Oil filler and return filter of a mobile machine are reached through an opening in the housing's rear wall. Design the cover for it.

Dimensions are from the opening's centre:
- opening 600 mm wide and 240 mm high;
- four M6 threads behind the wall, at ±315 mm across and ±120 mm up;
- a key switch begins 375 mm to one side, and air slots in the wall end 175 mm below.

The engine and the oil cooler draw their air from the rear, so the cover must itself give at least 0.03 m² of free area. It is taken off with one hand tool, stands in rain and carries only its own weight. Thirty are needed each year.

At 660 × 280 mm the panel laps the opening by 30 mm at the sides and 20 mm above and below, and stays clear of the switch and the slots below. Four 6.6 mm holes meet the M6 threads outside the opening.

The air sets the rest. Forty slots of 130 × 8 mm, in four columns and ten rows, give 40 × 1,026 mm² = 0.041 m², above the 0.03 asked. At a pitch of 145 × 20 mm they leave 12 mm bars between rows and 15 mm between columns. The field measures 565 × 188 mm, so every slot lies over the opening and none is blocked by the wall.

It is flat 2 mm DC01, laser-cut in one pass and painted. The laser cuts the slots without the punch tools that thirty panels wouldn't repay.

CAD program (FreeCAD, mm):

```python
"""Service panel. Its slots let more cooling air in."""

import FreeCAD as App
import Part
from FreeCAD import Vector

SIDES = (-1, 1)  # left, right
CLEAR = {3: 3.4, 4: 4.5, 5: 5.5, 6: 6.6, 8: 9, 10: 11, 12: 13.5, 16: 17.5}
SHEET = 2
BAR_PITCH = 240
SERVICE_W = 660
SERVICE_H = 280
SERVICE_BAR_Y = 315
SERVICE_SCREWS = [(a * SERVICE_BAR_Y, b * BAR_PITCH / 2) for a in SIDES for b in SIDES]


def cut_holes(shape, points, d):
    """Round holes through the sheet."""
    return shape.cut([Part.makeCylinder(d / 2, SHEET, Vector(0, y, z), Vector(1, 0, 0)) for y, z in points])


def slot(y, z, length, width):
    """A slot along y, as a solid to cut; length is overall."""
    r = width / 2
    a = length / 2 - r
    edges = [
        Part.LineSegment(Vector(0, y - a, z - r), Vector(0, y + a, z - r)).toShape(),
        Part.Arc(Vector(0, y + a, z - r), Vector(0, y + a + r, z), Vector(0, y + a, z + r)).toShape(),
        Part.LineSegment(Vector(0, y + a, z + r), Vector(0, y - a, z + r)).toShape(),
        Part.Arc(Vector(0, y - a, z + r), Vector(0, y - a - r, z), Vector(0, y - a, z - r)).toShape(),
    ]
    return Part.Face(Part.Wire(edges)).extrude(Vector(SHEET, 0, 0))


panel = Part.makeBox(SHEET, SERVICE_W, SERVICE_H, Vector(0, -SERVICE_W / 2, -SERVICE_H / 2))
panel = panel.makeFillet(8, [e for e in panel.Edges if abs(e.Length - SHEET) < 1e-6])
panel = cut_holes(panel, SERVICE_SCREWS, CLEAR[6])
panel = panel.cut([slot((i - 1.5) * 145, (j - 4.5) * 20, 130, 8) for i in range(4) for j in range(10)])

result = panel
Part.show(result)
```
